The handles of our crimping tool need a soft hand grip, two for each tool and 6,000 a year.

It fits the end of a painted round steel tube, 22 mm in outside diameter and cut square. The tube is straight for more than 250 mm from that end, so length is not a problem. One hand, often gloved and wet, pulls the handle inward with up to 300 N to crimp and then outward to open the tool. The fingers wrap round the side that faces the other handle.

The grip must not slide or turn on the tube, and it should cover the sawn end. It will meet oil, dust and cold mornings, and will be dropped on concrete.

I mould the grip in TPE, which is soft to hold and can stretch over the tube. The bore is 21 mm for a 22 mm tube, so the grip holds by its own squeeze and needs no glue.

It is 115 mm long, for a gloved hand, and 27 mm in diameter, which leaves a 3 mm wall. The bore stops 3 mm short of the end, and that closed end covers the saw cut. Its outer rim has a 5 mm radius.

Four finger ribs, 24.5 mm apart, stand on one side only, the side that faces the other handle. Their crests lie 17.4 mm from the tube's axis and the valleys 14.1 mm. They keep a wet hand from sliding along, and they show the fitter which way to turn the grip.

The mould parts through the middle of the ribs, so they make no undercut. A long core forms the bore.

The model, in OpenSCAD:

```openscad
// Grip.

$fn = 96;

TUBE_D = 22;
GRIP_L = 115;
GRIP_D = 27;
GRIP_END = 3;
GRIP_SQUEEZE = 1;
RIBS = 4;
RIB_FIRST = 33;
RIB_PITCH = 24.5;
RIB_OFFSET = 4.2;
RIB_CREST = 17.4;
RIB_VALLEY = 14.1;

STEPS = 24;  // points per arc and per half wave
eps = 0.01;

crest = RIB_CREST - RIB_OFFSET;
valley = RIB_VALLEY - RIB_OFFSET;
wave = [
    [GRIP_D / 2 - RIB_OFFSET - 0.2, 0.6 * RIB_PITCH - RIB_FIRST],
    for (k = [0 : 2 * RIBS - 2])
        [k % 2 == 0 ? crest : valley, -RIB_FIRST - k / 2 * RIB_PITCH]
];

function arc(c, r, from, to) = [
    for (i = [0 : STEPS])
        let (a = from + (to - from) * i / STEPS)
        c + r * [cos(a), sin(a)]
];

// Speed of the curve at point i, from the parabola through three neighbours.
function speed(p, i) =
    let (
        j = min(max(i - 1, 0), len(p) - 3),
        c0 = norm(p[j + 1] - p[j]),
        c1 = norm(p[j + 2] - p[j + 1]),
        d0 = (p[j + 1] - p[j]) / c0,
        d1 = (p[j + 2] - p[j + 1]) / c1,
        t = i == j ? -c0 : i == j + 1 ? c0 : c0 + 2 * c1,
        d = d0 + (d1 - d0) * t / (c0 + c1)
    )
    abs(d[0]) + abs(d[1]);

// Smooth curve that runs straight down at each point; it omits the last point.
function spline(p) = [
    for (i = [0 : len(p) - 2])
        let (
            c = norm(p[i + 1] - p[i]),
            m0 = [0, -c * speed(p, i)],
            m1 = [0, -c * speed(p, i + 1)]
        )
        for (s = [0 : STEPS - 1])
            let (u = s / STEPS, v = 1 - u)
            p[i] * v * v * (1 + 2 * u) + p[i + 1] * u * u * (3 - 2 * u)
                + m0 * u * v * v - m1 * u * u * v
];

module ribs() {
    last = wave[len(wave) - 1];
    run = 6;
    drop = last[1] - (0.5 - GRIP_L);
    r = (run * run + drop * drop) / (2 * run);
    rotate_extrude()
        polygon(concat(
            spline(wave),
            arc([crest - r, last[1]], r, 0, -atan2(drop, r - run)),
            [[0, 0.5 - GRIP_L], [0, wave[0][1]]]
        ));
}

// Its mouth lies at Z = 0, and the finger ribs face +X.
module grip_body() {
    rotate_extrude()
        polygon(concat(
            [[0, -GRIP_L]],
            arc([GRIP_D / 2 - 5, 5 - GRIP_L], 5, -90, 0),
            arc([GRIP_D / 2 - 1, -1], 1, 0, 90),
            [[0, 0]]
        ));
    translate([RIB_OFFSET, 0, 0])
        ribs();
}

module grip_bore() {
    translate([0, 0, GRIP_END - GRIP_L])
        cylinder(d = TUBE_D - GRIP_SQUEEZE, h = GRIP_L - GRIP_END + eps);
}

difference() {
    grip_body();
    grip_bore();
}
```
